- Passes the push of a hand-tightened M10 screw to the sloping back of an iron gib, to lock a drilling head on its arm.
- Datum: where the screw's axis meets the gib's back; z points out toward the lever.
- The gib's back is tilted 55 degrees from square to that axis.
- A hole of 8.5 mm in the head guides the pad. From z 10 outward it is tapped M10. Inward it opens through the head's sloping face, 0.4 mm over the gib's back, so its wall ends between z -5.4 and z 6.8. The head's next face stands square to the axis at z -10.
- The screw's flat tip stands at z 13 when tight, and turns as it presses.
- Push: about 2000 N.
- The gib must not be scored, and the pad must let go when the screw is slackened.
- Oily; used many times a day. 200 a year.

The screw turns and the gib is sloped, so something between them must slide without turning. I make a plug 8.3 mm in diameter, 0.2 mm under its hole, with a flat end for the screw and a bevel that lies flat on the gib. The bevel also stops the plug from turning.

It reaches from z 13 to z -5, 18 mm on its long side, and its tip keeps 5 mm off the head's face at z -10, so that it cannot bottom.

With the bevel at 55 degrees, 2000 N along the axis becomes 2000 / cos 55° = 3490 N on the gib, if friction is left out. The bevelled face has about 91 mm², so the pressure is 38 MPa. Brass carries that, and is softer than the iron, so the pad wears first. It is turned from rod and parted off, and the bevel is milled on an angle plate.

The part in build123d (millimetres):

```python
"""Lock pad. The head lock pushes its bevel onto the gib."""

from math import radians, tan
from build123d import *

X, Y, Z = Vector(1, 0, 0), Vector(0, 1, 0), Vector(0, 0, 1)
CUT = Mode.SUBTRACT
ARM_Z = 560
ARM_FRONT = -15
WAY_Y, WAY_Z, WAY_H, WAY_LAND, WAY_ANGLE = -35, 163, 102, 2, 55
WAY_DEPTH = ARM_FRONT - WAY_Y
HEAD_Y = -95
HEAD_Z = 590
HEAD_BACK = WAY_Y - HEAD_Y
HEAD_WAY_Z = ARM_Z + WAY_Z - HEAD_Z
GIB_T = 9
HEAD_LOCK_Y = 99
HEAD_LOCK_STUD = 16
LOCK_PAD_D = 8.3


def outline(points, plane=Plane.XY):
    """A closed outline through (u, v) or (u, v, corner radius)."""
    with BuildSketch() as sketch:
        with BuildLine():
            Polyline(*[p[:2] for p in points], close=True)
        make_face()
        for u, v, radius in (p for p in points if len(p) > 2):
            fillet(sketch.vertices().sort_by_distance((u, v, 0))[0], radius)
    return plane * sketch.sketch


def oblong(u0, u1, v0, v1, radius=0):
    return [(u, v, radius) if radius else (u, v) for u, v in ((u0, v0), (u1, v0), (u1, v1), (u0, v1))]


def prism(points, axis, start, end, mode=Mode.ADD):
    """Extrudes an outline along x (drawn in y, z), y (in x, z) or z (in x, y)."""
    plane, way = {"x": (Plane.YZ.offset(start), X), "y": (Plane.XZ.offset(-start), Y), "z": (Plane.XY.offset(start), Z)}[axis]
    extrude(outline(points, plane), end - start, dir=way, mode=mode)


def turned(profile, mode=Mode.ADD):
    """Revolves (radius, z) or (radius, z, corner radius) about z."""
    revolve(outline(profile, Plane.XZ), Axis.Z, mode=mode)


def way_flank(depth):
    """Half the dovetail's height, so far behind its face."""
    return WAY_H / 2 - (depth - WAY_LAND) / tan(radians(WAY_ANGLE))


GIB_BACK = Vector(0, HEAD_BACK + WAY_DEPTH / 2, HEAD_WAY_Z + way_flank(WAY_DEPTH / 2) + GIB_T)
LOCK_PAD_Z = (-5, HEAD_LOCK_Y - HEAD_LOCK_STUD - GIB_BACK.Y)

slope = tan(radians(WAY_ANGLE))
with BuildPart() as pad:
    turned(oblong(0, LOCK_PAD_D / 2, *LOCK_PAD_Z))
    prism([(-5, -5 * slope), (5, 5 * slope), (5, -10), (-5, -10)], "x", -5, 5, CUT)

result = pad.part
```
